Rear bearing for the small steel worm in each of the six drives of a prosthetic hand; 900 a year.

- Datum: the housing's rear face, depth counted inward along the worm's axis.
- Housing bore: 7 mm; its first 3 mm may be opened to 7.5 mm. Nothing may stand out of the rear face.
- An M2 threaded hole enters the bore from the side at 3.3 mm.
- The worm ends in a ground journal, 3.67 mm across and 1.8 mm long, with a 0.2 mm end chamfer. Its end lies at 2.7 mm; the thread's shoulder follows at 4.5 mm.
- The 2 mm motor shaft ends at 3.0 mm, inside the worm.
- Thrust toward the rear: 200 N. Side load on the journal: 120 N. Speed: about 300 rpm in short strokes, greased.
- End float must be set to 0.03 mm at assembly, whatever the pieces' tolerances add up to.

Float that is set at assembly calls for a screwed bearing. This one has a fine thread, M7.5 x 0.5: a full turn moves it 0.5 mm, so 0.03 mm is about 20° of turn. It is turned from phosphor bronze, which runs well against the ground steel journal.

The journal turns in a 3.70 mm blind bore. 120 N on it is about 25 MPa. The bore's floor takes the thrust, about 40 MPa on the ring left round the key hole.

The front 1.4 mm is a plain 6.97 mm nose. It centres the guide in the 7 mm bore and gives the M2 set screw a smooth land to lock on. A 6.7 mm relief parts it from 1.9 mm of thread. A 2 mm hexagon through the floor takes the key. The guide is 3.9 mm long and ends 0.3 mm inside the housing's rear face. At 4.2 mm it would end flush, but only with every piece at its nominal size. Four sizes in the stack, each 0.05 mm off toward the rear, would leave it 0.2 mm proud once the float is set, and nothing may stand out there. At 3.9 mm the same four leave it 0.1 mm inside.

CAD program (FreeCAD, mm):

```python
"""Rear guide. The worm's rear bearing. Its fine thread takes the thrust and sets the end float; the set screw locks it.
z = 0 is the nose's end face, 4.2 mm deep in the housing; z points out, toward the housing's rear face."""

import math

import FreeCAD as App
import Part
from FreeCAD import Vector

END_FLOAT = 0.03
JOURNAL_BORE = 3.7
JOURNAL_L = 1.5
GUIDE_D = 6.97
GUIDE_CHAMFER = 0.5
REAR_GUIDE_L, GUIDE_NOSE_L, GUIDE_RELIEF_D, GUIDE_KEY = 3.9, 1.4, 6.7, 2  # ends 0.3 inside the rear face, as tolerances can move it 0.2 outward
GUIDE_THREAD = 7.5
GUIDE_THREAD_L = 1.9


def hexagon_socket(top, key, depth):
    corner = key / 2 / math.cos(math.radians(30))
    points = [Vector(corner * math.cos(math.radians(60 * i)), corner * math.sin(math.radians(60 * i)), top) for i in range(6)]
    return Part.Face(Part.makePolygon(points + points[:1])).extrude(Vector(0, 0, -depth))


r, relief, crest, floor = GUIDE_D / 2, GUIDE_RELIEF_D / 2, GUIDE_THREAD / 2, JOURNAL_L + END_FLOAT
thread_start = REAR_GUIDE_L - GUIDE_THREAD_L

guide = Part.makeCone(r - GUIDE_CHAMFER, r, GUIDE_CHAMFER)
guide = guide.multiFuse([
    Part.makeCylinder(r, GUIDE_NOSE_L - GUIDE_CHAMFER, Vector(0, 0, GUIDE_CHAMFER)),
    Part.makeCylinder(relief, thread_start - GUIDE_NOSE_L, Vector(0, 0, GUIDE_NOSE_L)),
    Part.makeCylinder(crest, GUIDE_THREAD_L, Vector(0, 0, thread_start)),
]).removeSplitter()
guide = guide.cut(Part.makeCylinder(JOURNAL_BORE / 2, floor))
guide = guide.cut(hexagon_socket(REAR_GUIDE_L, GUIDE_KEY, REAR_GUIDE_L))

result = guide
Part.show(result)
```
